A camera head of about 200 g turns and nods on this part, which must also lead 13 wires up into the head. Taking the pan axis and the top of the torso's ledge as datum, it runs in a well 50.5 mm across and 1.8 deep with a 46.4 mm bore below, and is joined to a retainer whose plate lies 4.8 below, with 3.66 mm key holes at x ±18, four screws at radius 19.8 (40, 140, 220 and 320 degrees) and a central screw in a hub ending at -2.1; the tilt axis lies 31.8 up and 20 behind, with a 5 mm motor shaft (3 over its flats) entering from a face 16 mm to the left, an 8.4 mm bearing on the right, and a balance spring to anchor on the left (1 mm wire, 9.6 mm inside its coil, with a leg that passes 12.9 below and 2.5 ahead of the tilt axis). Plugs of 2.7 x 4.5 mm must pass end first beside two leads, 2.2 and 1.8 mm across; expect 20 N sideways 16 mm above the tilt axis, 1 N m about either axis, and 60,000 a year.

Disc and post are one moulding, so no joint sits where bending is greatest. The post is 7 x 10 mm round a channel of 4.1 x 7.1 at its waist. With 20 N acting 46 mm above the root, 920 N mm on 67 mm³ gives 14 MPa, more at the 1.2 mm root radius. Polycarbonate has the toughness for knocks.

The channel opens both ways from its waist, so that core and cavity each form half. At the top a knuckle carries the flatted shaft socket on one side and a hollow 8 mm pivot on the other. A 3 mm peg below it holds the spring's leg.

Under the 50 mm disc a skirt runs in the ledge's bore, and ribs carry the post's walls to the skirt and the central dish. Two 3.5 mm keys take the turning load: 1 N m makes 28 N on each. The rim screws' pilots are 0.2 mm wider than in ABS, to spare polycarbonate the stress that crazes it.

The model, in CadQuery:

```python
"""Pan disc. The disc with the hollow neck post; the post's knuckle takes the tilt motor's shaft on one side and is a pivot on the other.
X to the left, Y to the back, Z up from the floor on which the product stands: the top of the torso's ledge lies at Z = 94.7."""

import math
import cadquery as cq


def polar(radius, degrees):
    return radius * math.cos(math.radians(degrees)), radius * math.sin(math.radians(degrees))


WALL = 1.8
DRAFT = 0.5
ROOT_R = 0.5
CORNER_R = 0.9
PLAY = 0.2
SMALL, LARGE = 2.2, 2.9  # tapping screws
PILOT, CLEAR, BOSS = {SMALL: 1.7, LARGE: 2.3}, {SMALL: 2.4, LARGE: 3.2}, {SMALL: 4.4, LARGE: 5.8}
PC_RELIEF = 0.2  # a pilot in polycarbonate is wider by this much
TORSO_TOP = 96.5
DISC_D, DISH_D, DISH_FLOOR_D, DISH_Z = 50, 15, 6.6, 94
JOURNAL_D = 46
HUB_TOP = 92.6
RETAINER_TOP = 89.9
RETAINER_T = 1.6
RIM_SCREWS = [polar(19.8, angle) for angle in (40, 140, 220, 320)]  # they hold the retainer where the ledge loads it
KEY_X = 18
KEY_D = 3.6
RIB = 1.4
SHAFT_D = 5
SHAFT_L = 10
FLATS = 3
COLLAR_H = 1.5
SOCKET_STEP, SOCKET_FLOOR = 5, 11  # from the motor's face: they clear a shaft of 10 +-0.5 with flats of 6 +-0.2
TILT_Y, TILT_Z, POST_W, POST_D, POST_Y, KNUCKLE_R, POST_ROOT_R = 20, 126.5, 7, 10, 17, 5.5, 1.2
PIVOT_D, PIVOT_END, SOCKET_D, TILT_MOTOR_X = 8, 7.5, 8.6, 16
CHANNEL, CHANNEL_WAIST = (4.1, 7.1), 112  # at its narrowest it passes a plug end first (2.7 x 4.5) beside both leads
SPRING_WIRE = 1
SPRING_R = 5.3
SPRING_START = -125
SPRING_PEG_D = 3
SPRING_PEG = tuple(a + b for a, b in zip(polar(SPRING_R + (SPRING_WIRE + SPRING_PEG_D + 0.06) / 2, SPRING_START), polar(12, SPRING_START - 90)))
BOX_X = (-3.45, 8.2)


def slope(degrees):
    return math.tan(math.radians(degrees))


def peg(at, d, z0, z1, angle=DRAFT):
    """A round boss or pin that is d across at its tip z1 and grows toward its root z0."""
    root, way, length = cq.Vector(*at, z0), cq.Vector(0, 0, z1 - z0), abs(z1 - z0)
    if angle:
        return cq.Solid.makeCone(d / 2 + length * slope(angle), d / 2, length, root, way)
    return cq.Solid.makeCylinder(d / 2, length, root, way)


def bore(at, d, z0, z1):
    return peg(at, d, z0, z1, 0)


def boss(at, d, wall, tip):
    """A peg that stands on a wall with a rounded foot."""
    r, length = d / 2, abs(tip - wall)
    root = r + length * slope(DRAFT)
    foot = root + ROOT_R + 0.02
    section = (
        cq.Sketch()
        .polygon([(0, -0.1), (foot, -0.1), (foot, 0), (root, 0), (r, length), (0, length), (0, -0.1)])
        .vertices(cq.selectors.NearestToPointSelector((root, 0, 0)))
        .fillet(ROOT_R)
    )
    stem = cq.Workplane("XZ").placeSketch(section).revolve(360, (0, 0, 0), (0, 1, 0))
    return stem.val().moved(cq.Location(cq.Plane((*at, wall), (1, 0, 0), (0, 0, tip - wall))))


def rib(start, end, wall, tip):
    """A straight rib that stands on a wall with a rounded foot."""
    height, run = abs(tip - wall), cq.Vector(*end) - cq.Vector(*start)
    foot = RIB / 2 + ROOT_R + 0.02
    half = [(foot, -0.1), (foot, 0), (RIB / 2, 0), (RIB / 2 - height * slope(DRAFT), height)]
    section = (
        cq.Sketch()
        .polygon([*half, *[(-x, y) for x, y in reversed(half)], half[0]])
        .vertices(cq.selectors.BoxSelector((-RIB / 2 - 0.01, -0.01, -1), (RIB / 2 + 0.01, 0.01, 1)))
        .fillet(ROOT_R)
    )
    blade = cq.Workplane("YZ").placeSketch(section).extrude(run.Length)
    return blade.val().moved(cq.Location(cq.Plane((*start, wall), run, (0, 0, tip - wall))))


def pilot(at, screw, mouth, floor, relief=0):
    """The cored hole for a tapping screw, with its lead-in."""
    d, lead = PILOT[screw] + relief, math.copysign(0.3, floor - mouth)
    tip = d + 0.1 - 2 * abs(floor - mouth) * slope(DRAFT)
    return peg(at, tip, mouth, floor).fuse(peg(at, d, mouth, mouth + lead, 45))


def shaft_socket():
    """Room for the stepper's flatted shaft, from the motor's face along +Z."""
    flats = (
        cq.Workplane("XY", origin=(0, 0, SOCKET_STEP))
        .pushPoints([(0, side * (FLATS / 2 + 0.03 + 1)) for side in (-1, 1)])
        .rect(SHAFT_D + 1, 2)
        .extrude(SHAFT_L)
    )
    socket = (
        cq.Workplane(obj=peg((0, 0), SHAFT_D + 0.06, 0, SOCKET_STEP))
        .union(bore((0, 0), SHAFT_D + 0.06, SOCKET_STEP, SOCKET_FLOOR))
        .cut(flats)
        .union(peg((0, 0), SHAFT_D, COLLAR_H, COLLAR_H + 0.7, 40))
    )
    return socket.val()


TILT_MOTOR = cq.Location(cq.Plane((TILT_MOTOR_X, 0, 0), (0, 0, 1), (-1, 0, 0)))
ALONG_X = cq.Location(cq.Plane.named("YZ"))  # Z along the tilt axis
TILT = cq.Location((0, TILT_Y, TILT_Z), (1, 0, 0), 90)

under = TORSO_TOP - WALL

# the post seen along the tilt axis
post_foot, post_top = under + 0.5, TILT_Z + KNUCKLE_R + 0.5
side = cq.Sketch().rect(POST_D, post_top - post_foot).vertices(">Y").fillet(1.2)
post = (
    cq.Workplane("YZ", origin=(0, POST_Y, (post_foot + post_top) / 2))
    .placeSketch(side)
    .extrude(POST_W / 2, both=True, taper=1)
    .union(
        cq.Workplane("YZ", origin=(0, TILT_Y, TILT_Z))
        .circle(KNUCKLE_R)
        .extrude(POST_W / 2, both=True, taper=1)
    )
)

disc = (
    cq.Workplane("XY", origin=(0, 0, under))
    .circle(DISC_D / 2)
    .extrude(WALL)
    .faces(">Z")
    .edges()
    .fillet(0.5)
)

# skirt
on_wall = cq.selectors.BoxSelector((-1, -1, under - 0.01), (1, 1, under + 0.01))
disc = (
    disc.union(peg((0, 0), JOURNAL_D - 0.16, under, RETAINER_TOP, 1))
    .cut(peg((0, 0), JOURNAL_D - 2.9, RETAINER_TOP, under, 1))
    .faces("<Z")
    .edges(cq.selectors.RadiusNthSelector(-1))
    .chamfer(0.3)
)
disc = disc.edges(on_wall).edges(cq.selectors.RadiusNthSelector(0)).fillet(CORNER_R)
disc = disc.edges(on_wall).edges(cq.selectors.RadiusNthSelector(1)).fillet(ROOT_R)

# dish
disc = (
    disc.union(cq.Solid.makeCone(DISH_FLOOR_D / 2 + 1.2, DISH_D / 2 + 0.6, under - HUB_TOP, cq.Vector(0, 0, HUB_TOP)))
    .cut(cq.Solid.makeCone(DISH_FLOOR_D / 2, DISH_D / 2, TORSO_TOP - DISH_Z, cq.Vector(0, 0, DISH_Z)))
    .cut(bore((0, 0), CLEAR[LARGE], HUB_TOP, TORSO_TOP))
)

# ribs carry the post's walls to the skirt and the dish
x, y = (CHANNEL[0] + RIB) / 2 + 0.1, POST_Y - (CHANNEL[1] + RIB) / 2 - 0.1
ribs = (
    cq.Workplane(obj=rib((-DISC_D / 2, y), (DISC_D / 2, y), under, RETAINER_TOP))
    .union(rib((x, 3), (x, DISC_D / 2), under, RETAINER_TOP))
    .union(rib((-x, 3), (-x, DISC_D / 2), under, RETAINER_TOP))
    .intersect(cq.Workplane(obj=bore((0, 0), JOURNAL_D - 1, RETAINER_TOP, under)))
    .cut(peg((0, 0), DISH_D - 4, RETAINER_TOP, under))
)
disc = disc.union(ribs)

# keys and bosses
for key_x in (-KEY_X, KEY_X):
    disc = disc.union(boss((key_x, 0), KEY_D - 0.1, under, RETAINER_TOP - RETAINER_T))
for at in RIM_SCREWS:
    disc = disc.union(boss(at, BOSS[SMALL], under, RETAINER_TOP))
for at in RIM_SCREWS:
    disc = disc.cut(pilot(at, SMALL, RETAINER_TOP, TORSO_TOP - 1.1, PC_RELIEF))

disc = (
    disc.union(post)
    .edges()
    .filter(lambda e: e.geomType() == "LINE" and abs(e.Center().z - TORSO_TOP) < 0.01)
    .fillet(POST_ROOT_R)
)

knuckle = (TILT_Y, TILT_Z)
pivot = (
    cq.Workplane(obj=peg(knuckle, PIVOT_D - 0.05, 0, -PIVOT_END).moved(ALONG_X))
    .faces("<X")
    .edges()
    .chamfer(0.5)
)
disc = (
    disc.union(peg(knuckle, SOCKET_D, 0, TILT_MOTOR_X - COLLAR_H - PLAY).moved(ALONG_X))
    .union(pivot)
    .union(peg(SPRING_PEG, SPRING_PEG_D, POST_W / 2 - 0.5, BOX_X[1] - 0.7).moved(TILT * ALONG_X))
    .cut(peg(knuckle, PIVOT_D - 3.4, -PIVOT_END, -0.3).moved(ALONG_X))
    .cut(shaft_socket().moved(TILT * TILT_MOTOR))
)

# the wire channel's lower and upper half, each opening from the waist
waist = cq.Sketch().rect(*CHANNEL).vertices().fillet(0.6)
for end in (RETAINER_TOP - 0.5, TILT_Z + KNUCKLE_R + 1):
    disc = disc.cut(
        cq.Workplane("XY", origin=(0, POST_Y, CHANNEL_WAIST))
        .placeSketch(waist)
        .extrude(end - CHANNEL_WAIST, taper=-DRAFT)
    )

result = disc
```
